A roughness tester draws its pickup over the work with a rod that slides in two sintered bronze bushes, 4 mm in bore, 5 mm long and 33 mm apart between centres; a skid on the pickup follows the work, so the rod only has to pull, and 0.03 mm of play is acceptable. A carrier sits at the rod's rear end and a saddle further forward, both with 4 mm bores and an M3 set screw from above, 3 mm and 42 mm ahead of the carrier's rear face, and they must stay upright to each other. With the carriage fully back, the front bush lies 66 to 71 mm ahead of that face; 20 mm further forward, a bracket beside the rod's path stands 70 mm ahead of it. Drag is up to 2 N, 21 mm below the rod, oil mist is present, and the yearly need is 1,500.

The drag tips the rod with 2 x 21 = 42 N mm, which the bushes take as 42 / 33 = 1.3 N each. That is little, so wear and smooth running decide the design. I use stainless steel 420, which can be hardened and resists the oil mist. Round bar is sawn, chamfered and given its flats, then hardened and ground to 3.97 mm for the 0.03 mm of play.

The length is held between two limits. Fully back, the rod must still be in the front bush, so it needs more than 66 mm. Fully forward, it must stay short of the bracket at 70 mm. At 69 mm it keeps 3 mm in the bush and 1 mm from the bracket.

Two flats, 5 mm long, take the set screws. They lie in one plane, so tightening the screws lines up saddle and carrier. They are also about 0.4 mm below the ground surface, so marks from the screws cannot scratch the bushes.

The part in build123d (millimetres):

```python
"""Guide rod. Two flats in one plane set saddle and carrier upright."""

from build123d import *

PLAY = 0.03
STROKE = 20
OVERRUN = 1
SADDLE = (8, 19, 14)
FRAME_X = 54
FRAME_WALL = 5
FRAME_L = 2 * FRAME_WALL + SADDLE[0] + STROKE
REAR_WALL_X = FRAME_X + FRAME_L - FRAME_WALL
SADDLE_X = REAR_WALL_X - OVERRUN - SADDLE[0] / 2
ROD_D = 4
ROD_L = 69
ROD_CHAMFER = 0.5
ROD_FLAT = (5, 1.6)
CARRIER_X = 118
CARRIER = (6, 10)
ROD_END, ROD_SCREW_XS = CARRIER_X + CARRIER[0], (SADDLE_X, CARRIER_X + CARRIER[0] / 2)
UP = (Align.CENTER, Align.CENTER, Align.MIN)


def turned(*outline):
    """Revolves an outline of (x, diameter) about X."""
    with BuildSketch() as half:
        Polygon((outline[0][0], 0), *[(x, d / 2) for x, d in outline], (outline[-1][0], 0), align=None)
    revolve(half.sketch, Axis.X)


d, tip = ROD_D - PLAY, ROD_D - PLAY - 2 * ROD_CHAMFER
with BuildPart() as rod:
    turned((-ROD_L, tip), (ROD_CHAMFER - ROD_L, d), (-ROD_CHAMFER, d), (0, tip))
    with Locations([(x - ROD_END, 0, ROD_FLAT[1]) for x in ROD_SCREW_XS]):
        Box(ROD_FLAT[0], ROD_D, 1, align=UP, mode=Mode.SUBTRACT)

result = rod.part
```
